Mount for a mapping camera that looks down through a drone's belly; 500 a year. Datum: the lens axis at the top of a plywood floor, z up.

The camera's body is 74 (x) x 79 (y) x 34 mm, with a lens 44 mm across and 18 long below it. Its upright edges are rounded to 3 mm, and the edges round its lens-side face are chamfered 1 mm. A 1/4-20 thread sits in the middle of the side at -x, 11.2 mm above the lens-side face. The camera weighs up to 336 g and sees 4 g, so 13 N.

The floor has a 55 mm hole on the axis and four M3 threads at 85 x 44 centres. The foam belly below has the same hole and ends at about z = -25 on the centre line, but curves up to about -22 at the hole's sides (±x); its raw edge needs lining. A glass window, 50 x 2 mm, must keep dust off the lens. A foam ring, 2 mm thick, lies between the two and should be squeezed by a third. With the camera out, the window must lift out upward.

Tray, belly lining and window seat can be one thin-walled piece, which 500 a year justify moulding. ABS is tough enough for 13 N and knocks.

The tray is 74.6 x 79.6 mm inside at its floor, 0.3 mm clear all round. Its walls are 20 high and drafted by 0.6° on both faces, so they thin from 1.7 mm at the foot to 1.3 at the rim. A 6.6 mm hole in one wall, 13 mm up, takes the camera's screw; it is drilled, so the mould needs no slide. The floor is 1.8 mm thick and reaches out at the sides to the four M3 screws.

A tube 54 mm across runs 21 mm down through floor and belly, and stops short of the outer skin. Its bore is 50.4 mm at the window, above a 1.5 mm lip that leaves 47 mm clear. The bore widens upward by 0.6°, so the glass lifts out. The lens ends 1.3 mm above the window, which squeezes the 2 mm ring by a third.

The model, in FreeCAD:

```python
"""Camera cradle."""

import math
import FreeCAD as App
import Part
from FreeCAD import Vector

RIB_DRAFT = 0.6
CAMERA = (74, 79, 34)
CRADLE_WALL, CRADLE_FLOOR, CRADLE_H, CRADLE_PLAY, CRADLE_SCREWS = 1.7, 1.8, 20, 0.3, (85, 44)
TUNNEL_D = 54
TUNNEL_L = 21
WINDOW_D = 50
WINDOW_LIP = 1.5
CAMERA_SCREW_CLEAR = 6.6
CAMERA_SCREW_Z = 13
M3_CLEAR = 3.4


def slope(angle):
    return math.tan(math.radians(angle))


CAMERA_SCREW = Vector(CAMERA_SCREW_Z * slope(RIB_DRAFT) / 2 - CAMERA[0] / 2 - CRADLE_PLAY - CRADLE_WALL, 0, CAMERA_SCREW_Z)


def rounded_rectangle(width, depth, radius, centre):
    x, y = width / 2 - radius, depth / 2 - radius
    corners = [Vector(x, y, 0), Vector(-x, y, 0), Vector(-x, -y, 0), Vector(x, -y, 0)]
    arcs = [
        Part.makeCircle(radius, centre + corner, Vector(0, 0, 1), 90 * i, 90 * (i + 1))
        for i, corner in enumerate(corners)
    ]
    edges = []
    for i, arc in enumerate(arcs):
        following = arcs[(i + 1) % 4]
        edges += [arc, Part.makeLine(arc.valueAt(arc.LastParameter), following.valueAt(following.FirstParameter))]
    return Part.Wire(edges)


def drafted_block(width, depth, radius, z, draft):
    """Narrows upwards with a positive draft, widens with a negative one."""
    inset = CRADLE_H * slope(draft)
    bottom = rounded_rectangle(width, depth, radius, Vector(0, 0, z))
    top = rounded_rectangle(width - 2 * inset, depth - 2 * inset, radius - inset, Vector(0, 0, z + CRADLE_H))
    return Part.makeLoft([bottom, top], True, True)


def tunnel_bore():
    """Stepped: the window lies on the lip at its lower end."""
    radius = WINDOW_D / 2 + 0.2
    length = TUNNEL_L + CRADLE_FLOOR
    bore = Part.makeCone(radius, radius + length * slope(RIB_DRAFT), length, Vector(0, 0, WINDOW_LIP - TUNNEL_L))
    return bore.fuse(Part.makeCylinder(WINDOW_D / 2 - WINDOW_LIP, TUNNEL_L, Vector(0, 0, -TUNNEL_L)))


def cradle_moulding():
    inside = [size + 2 * CRADLE_PLAY for size in CAMERA[:2]]
    outside = [size + 2 * CRADLE_WALL for size in inside]
    cradle = drafted_block(*outside, 3 + CRADLE_WALL, 0, RIB_DRAFT)

    ears = []
    holes = []
    for y in (-CRADLE_SCREWS[1] / 2, CRADLE_SCREWS[1] / 2):
        profile = rounded_rectangle(CRADLE_SCREWS[0] + 8, 12, 3, Vector(0, y, 0))
        ears.append(Part.Face(profile).extrude(Vector(0, 0, CRADLE_FLOOR)))
        for x in (-CRADLE_SCREWS[0] / 2, CRADLE_SCREWS[0] / 2):
            holes.append(Part.makeCylinder(M3_CLEAR / 2, CRADLE_FLOOR + 2, Vector(x, y, -1)))
    cradle = cradle.multiFuse(ears).removeSplitter()
    cradle = cradle.cut(holes)

    cradle = cradle.cut(drafted_block(*inside, 3, CRADLE_FLOOR, -RIB_DRAFT)).removeSplitter()
    level = [f for f in cradle.Faces if abs(f.CenterOfMass.z - CRADLE_FLOOR) < 1e-4]
    pocket_floor = max(level, key=lambda f: f.Area)
    cradle = cradle.makeFillet(CRADLE_WALL / 2, pocket_floor.Edges)

    # lines the hole in the belly
    tunnel = Part.makeCone(TUNNEL_D / 2 - TUNNEL_L * slope(RIB_DRAFT), TUNNEL_D / 2, TUNNEL_L, Vector(0, 0, -TUNNEL_L))
    cradle = cradle.fuse(tunnel).removeSplitter()
    return cradle.cut(tunnel_bore())


screw_hole = Part.makeCylinder(
    CAMERA_SCREW_CLEAR / 2,
    4 * CRADLE_WALL,
    CAMERA_SCREW + Vector(2 * CRADLE_WALL, 0, 0),
    Vector(-1, 0, 0),
)

result = cradle_moulding().cut(screw_hole).removeSplitter()
Part.show(result)
```
